A roller deck stands on a slim round column and overhangs it to the left and right. On each of those sides a rib must stiffen the column and reach out under the deck. Two per cart make 400 a year. Heights are from the top of the column's base plate, distances from the column's axis.

- Column: steel tube, 89 mm outside, top at 452; the rib joins it over its height.
- Base plate: reaches 125 mm out; the rib stands on it.
- Head plate: 6 mm thick, lies on the tube's top and reaches 250 mm out on this side. The rib supports it.
- Deck tray: flat underside at 458, edge at 295 mm; it rests on the head plate and on the rib's end.
- Load: up to 900 N down at 295 mm, from a box at the deck's edge and the deck's own weight.
- Indoors, in plain view.

Bracing and arm lie in one plane, so one laser-cut plate of 6 mm S235 does both jobs, and it welds readily to tube and plates.

From the base up to 363 mm the fin reaches 118 mm out, inside the base plate's edge. Above that it runs out to 305 mm as an arm that tapers to 22 mm at its tip, 10 mm past the tray's edge. A 12 mm radius eases the corner where the arm begins.

The top edge is stepped down 6 mm as far as 250.5 mm. The head plate lies in that step, flush with the arm's end, and the tray sits flat on both.

The step's end is the weakest place in the arm, with 37 mm of height: 900 N × 44.5 mm / 1,390 mm³ = 29 MPa. Six upright slots, 14 mm wide, take out about 0.3 kg.

The model, in CadQuery:

```python
"""Side fin. Heights (z) are above the floor; the top of the column's base plate lies at PLATE_Z, 265 mm up."""

import cadquery as cq

TUB_TOP = 245
BRIDGE_T = 8
BRIDGE_Z = TUB_TOP + BRIDGE_T
FOOT_T = 12
PLATE_Z = BRIDGE_Z + FOOT_T
COLUMN_D = 89
COLUMN_TOP = 717
HEAD_T = 6
FIN_T = 6
FIN_R = 118
ARM_Z = 628
ARM_TIP_H = 22
SIDE_ARM = 305
FIN_SLOT_W = 14
FIN_SLOTS = [(71, 287, 315), (71, 328, 420), (58, 463, 568), (85, 463, 568), (58, 609, 690), (85, 609, 690)]  # radius, lower and upper end
HEAD_Y = 250
TRAY_Z = COLUMN_TOP + HEAD_T

arm = SIDE_ARM
head = HEAD_Y

root = COLUMN_D / 2
plate = (
    cq.Workplane("XZ")
    .polyline([
        (root, PLATE_Z),
        (FIN_R, PLATE_Z),
        (FIN_R, ARM_Z),
        (arm, TRAY_Z - ARM_TIP_H),
        (arm, TRAY_Z),
        (head + 0.5, TRAY_Z),
        (head + 0.5, COLUMN_TOP),
        (root, COLUMN_TOP),
    ])
    .close()
    .extrude(FIN_T / 2, both=True)
    .edges(cq.selectors.NearestToPointSelector((FIN_R, 0, ARM_Z)))
    .fillet(12)
    .edges(cq.selectors.NearestToPointSelector((arm, 0, TRAY_Z - ARM_TIP_H)))
    .fillet(4)
)
for radius, low, high in FIN_SLOTS:
    slot = (
        cq.Workplane("XZ")
        .center(radius, (low + high) / 2)
        .slot2D(high - low, FIN_SLOT_W, 90)
        .extrude(FIN_T, both=True)
    )
    plate = plate.cut(slot)

result = plate
```
